A powered leg brace has a shin section that can be locked to its thigh-side bar or let swing. This bar is the left member of that section. Measure from the swing axis, down and forward. At the axis it turns on a 14 mm axle, against the inner face of a 74 mm drum that stands 20 mm inside the upper bar. Lower down it carries, on its outer face, a sliding pawl that works in the upper bar's own plane; the pawl's 44 mm round guide is centred 68 mm below the axis. An ankle cuff rolls along it on a 10 mm roller, from 100 down and 28 forward to 220 down and 64 forward. The cuff's side stays 6.2 mm inside the upper bar's inner face. At worst one bar takes all 190 N from the cuff. 4,000 a year.

Axle and pawl work in planes 20 mm apart, so the bar has to step outward below the drum. A 4 mm S355 blank, laser-cut and joggled on the brake, does it in one piece.

The step sets the strength. The pawl holds the moment about 33 mm from the axis, so the axle pulls with 190 × 229 / 33.5 − 190 = 1,110 N. The step's wall stands at 80° to the bar, so this pull twists it on a lever of 40 mm, with 1,110 × 40 = 44,400 N mm, or 44 N m. At 44 mm wide the shear is 3 × 44,400 / (44 × 4²) = 189 MPa. S355 yields in shear at 355 / √3 = 205 MPa, so with one bar taking all, the step as drawn has only 8% in hand. Before it is made, the blank must change to 4 mm S500MC, which yields in shear at 289 MPa and takes the same bends. Both bends have a 7.5 mm inside radius.

Below the joggle a round seat of 24 mm radius carries the pawl's guide. The shank then leans 17° forward along the cuff's path. It is 30 mm wide with a 10.5 mm slot, giving the roller 125 mm of travel. At the slot's upper end bending is 190 × 125 / 574 = 41 MPa.

The part in CadQuery (millimetres):

```python
"""Left lower bar. From the swing axis x runs down and z forward; y runs outward from the inner face of the bar's head."""

from math import asin, atan2, cos, hypot, radians, sin, sqrt
import cadquery as cq


def polar(r, angle, centre=(0, 0)):
    return centre[0] + r * cos(radians(angle)), centre[1] + r * sin(radians(angle))


LUG_T = 4
DRUM_H = 20
AXLE_D = 14
LOWER_HEAD_R, LOWER_HEAD_TOP, NECK_W, KNOB_AT, KNOB_SEAT_R = 30, 17, 44, 68, 24  # the neck is broad, as the shin's whole moment twists its joggle
JOGGLE_R, JOGGLE_FROM, JOGGLE_TO = 7.5, 33, 52.5  # the inside radius of the joggle's two bends, and its ends below the swing axis
SHANK_ROOT, SHANK_ANGLE, SHANK_L, SHANK_W, SLOT_FROM = (KNOB_AT, 18), 17, 159, 30, 34
ROLLER_SLOT = 10.5


def tangents(stations, shift=0):
    """The straights of a band led round stations (x, y, r): r > 0 turns left, r < 0 right, 0 is an end. shift moves them to the right."""
    straights = []
    for (x0, y0, r0), (x1, y1, r1) in zip(stations, stations[1:]):
        a = atan2(y1 - y0, x1 - x0) - asin((r1 - r0) / hypot(x1 - x0, y1 - y0))
        straights.append([(x + (r + shift) * sin(a), y - (r + shift) * cos(a)) for x, y, r in ((x0, y0, r0), (x1, y1, r1))])
    return straights


def strip(stations, thickness, width):
    """A bent strip whose middle runs round the stations, its width along z."""
    right = tangents(stations, thickness / 2)
    left = [(b, a) for a, b in reversed(tangents(stations, -thickness / 2))]
    section = cq.Workplane("XY", origin=(0, 0, -width / 2)).moveTo(*right[0][0]).lineTo(*right[0][1])
    for a, b in right[1:]:
        section = section.tangentArcPoint(a, relative=False).lineTo(*b)
    section = section.lineTo(*left[0][0]).lineTo(*left[0][1])
    for a, b in left[1:]:
        section = section.tangentArcPoint(a, relative=False).lineTo(*b)
    return section.close().extrude(width)


JOGGLE = [(-LOWER_HEAD_R - 1, LUG_T / 2, 0), (JOGGLE_FROM, LUG_T + JOGGLE_R, JOGGLE_R + LUG_T / 2), (JOGGLE_TO, DRUM_H - JOGGLE_R, -JOGGLE_R - LUG_T / 2), (240, DRUM_H + LUG_T / 2, 0)]

shoulder = JOGGLE_TO + 2.5
depth = 4 * DRUM_H
head_top_w = 2 * sqrt(LOWER_HEAD_R**2 - LOWER_HEAD_TOP**2)


def spot(s, side=0):
    return polar(side * SHANK_W / 2, SHANK_ANGLE + 90, polar(s, SHANK_ANGLE, SHANK_ROOT))


outline = (
    cq.Workplane("XZ", origin=(0, depth / 2, 0))
    # shank, cut off at the shoulder
    .moveTo(*spot(-20, 1))
    .lineTo(*spot(-20, -1))
    .lineTo(*spot(SHANK_L, -1))
    .threePointArc(spot(SHANK_L + SHANK_W / 2), spot(SHANK_L, 1))
    .close()
    .extrude(depth)
    .moveTo(shoulder / 2, 0)
    .rect(shoulder, 100)
    .extrude(depth, combine="cut")
    # neck, knob seat and head
    .moveTo(KNOB_AT / 2, 0)
    .rect(KNOB_AT, NECK_W)
    .extrude(depth)
    .moveTo(KNOB_AT, 0)
    .circle(KNOB_SEAT_R)
    .extrude(depth)
    .moveTo(-LOWER_HEAD_TOP, head_top_w / 2)
    .threePointArc((LOWER_HEAD_R, 0), (-LOWER_HEAD_TOP, -head_top_w / 2))
    .close()
    .extrude(depth)
)
outline = outline.edges("|Y and <X").fillet(4)
outline = outline.edges("|Y").edges(cq.selectors.NearestToPointSelector((shoulder, 0, SHANK_W))).fillet(4)
outline = outline.edges("|Y").edges(cq.selectors.NearestToPointSelector((shoulder, 0, NECK_W / 2))).fillet(LUG_T / 2)

# axle hole and roller slot
openings = (
    cq.Workplane("XZ", origin=(0, depth / 2, 0))
    .circle(AXLE_D / 2 + 0.1)
    .moveTo(*spot((SLOT_FROM + SHANK_L) / 2))
    .slot2D(SHANK_L - SLOT_FROM + ROLLER_SLOT, ROLLER_SLOT, SHANK_ANGLE)
    .extrude(depth)
)

result = strip(JOGGLE, LUG_T, 200).intersect(outline).cut(openings)
```
